A stair chair's cloth seat hangs from a padded roll at head height, and one of these supports each end of that roll on the back frame. The frame's side rail is a 25 mm steel tube whose straight part ends where a bend begins; from that point on the rail's centre line, the roll's axis lies 65 mm further along and 101 mm out towards the passenger. The roll's end face is square to its axis, 2.5 mm inboard of the rail's central plane, and is held by an M8 screw from outside; in the worst case one support takes 540 N along the rail towards the seat, and 600 are made a year.

The roll sits beyond the end of the straight rail, so an upright post would have to be fitted to the bend. I lean the post at 40° instead. Its foot then lands wholly on the straight tube, 17 mm short of the bend, and meets a simple straight edge.

The slant also stretches the foot of a 30 mm wide strip to 47 mm of weld.

The load bends the post in its own plane: 540 N × 88.5 mm above the tube is 48 N m. A 5 × 30 mm section has a modulus of 750 mm³, which gives 64 MPa. S235 is enough and welds well.

At 5 mm thick, centred on the rail, the inner face lies exactly against the roll's end. A 9 mm hole takes the M8 screw, and the plate runs 13 mm past it with rounded corners near the passenger's head. It is laser-cut flat, with no folds.

CAD program (build123d, mm):

```python
"""Head post. X runs up the rail's centre line, whose bend begins at X = 755, and Z out towards the passenger; Y = 0 is the rail's central plane."""

from functools import cache
from math import asin, atan2, cos, degrees, dist, hypot, radians, sin, tan
from build123d import *

M8_CLEAR = 9
BACK_D = 25
HEAD = (820, 101)
POST_T, POST_W, POST_ANGLE = 5, 30, 40


def polar(length, angle, start=(0, 0)):
    return start[0] + length * cos(radians(angle)), start[1] + length * sin(radians(angle))


def tangents(circles):
    """Start, end and heading of the straights between circles (x, y, r); r is positive for a left turn."""
    runs = []
    for (ax, ay, ar), (bx, by, br) in zip(circles, circles[1:]):
        way = degrees(atan2(by - ay, bx - ax) - asin(max(-1, min(1, (br - ar) / hypot(bx - ax, by - ay)))))
        runs.append((polar(ar, way - 90, (ax, ay)), polar(br, way - 90, (bx, by)), way))
    return runs


def course(circles, offset=0, closed=False):
    """The straights and arcs that run round the circles, shifted to the right by offset."""
    circles = [(x, y, r + offset) for x, y, r in circles]
    runs, edges = tangents(circles + circles[:1] * closed), []
    for (start, end, way), after in zip(runs, runs[1:] + [runs[0] if closed else None]):
        if dist(start, end) > 1e-4:
            edges.append(Edge.make_line(start, end))
        if after and dist(end, after[0]) > 1e-4:
            edges.append(Edge.make_tangent_arc(end, polar(1, way), after[0]))
    return edges


def corners(points):
    """The circles that round those corners (x, y, r) which have a radius."""
    circles = []
    for a, p, b in zip(points[-1:] + points[:-1], points, points[1:] + points[:1]):
        if len(p) == 2:
            circles.append((*p, 0))
            continue
        way = degrees(atan2(p[1] - a[1], p[0] - a[0]))
        turn = (degrees(atan2(b[1] - p[1], b[0] - p[0])) - way + 180) % 360 - 180
        r = p[2] if turn > 0 else -p[2]
        circles.append((*polar(r / cos(radians(turn / 2)), way + turn / 2 + 90, p[:2]), r))
    return circles


def outline(*points):
    """A face with these corners; a third number rounds the corner."""
    return Face(Wire(course(corners(list(points)), closed=True)))


@cache
def make_head_post():
    top, slant = polar(13, POST_ANGLE, HEAD), POST_W / 2 / sin(radians(POST_ANGLE))
    root = HEAD[0] - (HEAD[1] - BACK_D / 2) / tan(radians(POST_ANGLE))
    with BuildPart() as post:
        with BuildSketch(Plane.XZ):
            add(outline((root - slant, BACK_D / 2), (root + slant, BACK_D / 2), (*polar(POST_W / 2, POST_ANGLE - 90, top), 8), (*polar(POST_W / 2, POST_ANGLE + 90, top), 8)))
            with Locations(HEAD):
                Circle(M8_CLEAR / 2, mode=Mode.SUBTRACT)
        extrude(amount=POST_T / 2, both=True)
    return post.part


result = make_head_post()
```
